This pinion takes a servo motor's torque, 12 N m steady and 32 N m at peak at up to 4,000 rpm, to the forearm roll of a robot. The motor's shaft is 24 mm across and 55 mm long, with an 8 × 7 × 28 mm key and an M8 thread in its end; measured from the motor's flange face, the key lies from 12 to 40 mm, the driven wheel (60 teeth, module 2, 90 mm to the side, for a 2:1 step) has its teeth from 77 to 95 mm, and two other 124 mm wheels with the same teeth turn on that wheel's axis between 29 and 71 mm. All three are in place before the motor. Motor and pinion go in together through a 68 mm hole, into grease; the shop has no gear grinder, and makes 1,500 a year.

The driven wheel lies beyond the end of the motor's shaft, so the teeth sit on a long hub. For 2:1 the pinion has 30 teeth and a 64 mm tip, which passes the 68 mm hole. On its way in it overlaps the two other wheels by 4 mm, so they are turned by hand until it slides through their teeth. The hub is 40 mm across and clears the two other wheels by 8 mm.

At 32 N m the tooth force is 32 / 0.03 = 1.07 kN, about 83 MPa at the root of an 18 mm face. Carburised 16MnCr5 carries that easily. The teeth are hobbed and thinned by 0.14 mm, part of it for growth in the quench, then superfinished.

The 24 mm bore is ground and takes 48 mm of shaft. An 8 mm web meets the shaft's end, and an M8 screw through it holds the pinion on. A 15 mm hole through the toothed end lets the screw and its key in. The blind keyway ends in a 6 mm wide groove, where the slotting tool's chips can go.

The part in FreeCAD (millimetres):

```python
"""J4 pinion, for the forearm's roll. Z = 0 is the hub's open end, 7 mm from the motor's flange face; Z points away from the motor."""

import math
import FreeCAD as App
import Part
from FreeCAD import Vector


def polar(radius, angle):
    return Vector(radius * math.cos(math.radians(angle)), radius * math.sin(math.radians(angle)), 0)


LEAD_IN = 0.5
CHIP_ROOM = 6  # the groove in which a blind spline or keyway ends
QUENCH_ROOM = 0.04
MOTOR_SHAFT = 24
MOTOR_KEY = (8, 7, 28)
WRIST_MODULE = 2
PINION_TEETH = 30
GEAR_W = 18
PINION = ([(40, 70), (64, 88)], [(24, 48), (9, 56), (15, 88)])


def gap_angle(module, teeth, radius, pressure, backlash):
    """Half the angle of an involute tooth gap at a radius, in degrees."""
    pitch, alpha = module * teeth / 2, math.radians(pressure)
    roll = math.acos(min(pitch * math.cos(alpha) / radius, 1))
    return math.degrees(math.pi / 2 / teeth + backlash / 2 / pitch + math.tan(roll) - roll - math.tan(alpha) + alpha)


def backlash(module):
    """What each tooth is thinned by. Spur gears stand on fixed centres, and get room for their growth in the quench."""
    return 0.05 * module + QUENCH_ROOM


def root_arc(start, end, radius):
    """A short arc that bulges to the right of the way from start to end."""
    chord = end - start
    sagitta = radius - math.sqrt(radius ** 2 - (chord.Length / 2) ** 2)
    side = Vector(chord.y, -chord.x, 0).normalize()
    return Part.Arc(start, (start + end) * 0.5 + side * sagitta, end).toShape()


def cut_teeth(piece, module, teeth, start, end, pressure=20):
    """Involute teeth about Z, with a gap on +X."""
    pitch = module * teeth / 2
    flank = [polar(r, gap_angle(module, teeth, r, pressure, backlash(module))) for r in (pitch - 0.9 * module, pitch, pitch + 1.2 * module)]
    root = Vector(pitch - 1.25 * module, 0.08 * module, 0)
    low = [Vector(p.x, -p.y, 0) for p in (root, *flank)]
    section = Part.Wire([
        Part.Arc(flank[2], flank[1], flank[0]).toShape(),
        root_arc(flank[0], root, 0.45 * module),
        Part.LineSegment(root, low[0]).toShape(),
        root_arc(low[0], low[1], 0.45 * module),
        Part.Arc(*low[1:]).toShape(),
        Part.LineSegment(low[3], flank[2]).toShape(),
    ])
    gap = Part.Face(section).extrude(Vector(0, 0, end - start))
    gap.translate(Vector(0, 0, start))
    return piece.cut([gap.rotated(Vector(0, 0, 0), Vector(0, 0, 1), i * 360 / teeth) for i in range(teeth)])


def keyway_top(d, key):
    """How far a DIN 6885 keyway reaches from the axis."""
    return d / 2 + {5: 2.3, 6: 2.8, 8: 3.3, 10: 3.3}[key[0]]


def cut_keyway(piece, d, key, start, end):
    return piece.cut(Part.makeBox(keyway_top(d, key), key[0], end - start, Vector(0, -key[0] / 2, start)))


def keyway_relief(d, key, start):
    """The groove in which a pinion's blind keyway ends: diameter, start and end."""
    return math.ceil(2 * keyway_top(d, key) + 0.5), start, start + CHIP_ROOM


def cut_relief(piece, d, start, end):
    return piece.cut(Part.makeCylinder(d / 2, end - start, Vector(0, 0, start)))


def blank(steps, lead_in=LEAD_IN):
    """The turned piece, with a lead-in on every outer corner that a tool can reach, save in holes of up to 15 mm."""
    (hub_d, hub_top), (gear_d, top) = steps[0]
    (bore_d, bore_top), (neck_d, neck_top), (hole_d, _) = steps[1]
    points = [
        (hub_d / 2 - lead_in, 0),
        (hub_d / 2, lead_in),
        (hub_d / 2, hub_top),
        (gear_d / 2 - lead_in, hub_top),
        (gear_d / 2, hub_top + lead_in),
        (gear_d / 2, top - lead_in),
        (gear_d / 2 - lead_in, top),
        (hole_d / 2, top),
        (hole_d / 2, neck_top),
        (neck_d / 2, neck_top),
        (neck_d / 2, bore_top),
        (bore_d / 2, bore_top),
        (bore_d / 2, lead_in),
        (bore_d / 2 + lead_in, 0),
    ]
    section = Part.makePolygon([Vector(r, 0, z) for r, z in points + points[:1]])
    return Part.Face(section).revolve(Vector(0, 0, 0), Vector(0, 0, 1), 360)


PINION_KEYWAY = (0, 36)
PINION_RELIEF = keyway_relief(MOTOR_SHAFT, MOTOR_KEY, PINION_KEYWAY[1])


def toothed_span(steps):
    """Where the largest step of a wrist gear begins and ends."""
    end = max(steps[0])[1]
    return end - GEAR_W, end


pinion = blank(PINION)
pinion = cut_teeth(pinion, WRIST_MODULE, PINION_TEETH, *toothed_span(PINION))
pinion = cut_keyway(pinion, MOTOR_SHAFT, MOTOR_KEY, *PINION_KEYWAY)
pinion = cut_relief(pinion, *PINION_RELIEF)

result = pinion
Part.show(result)
```
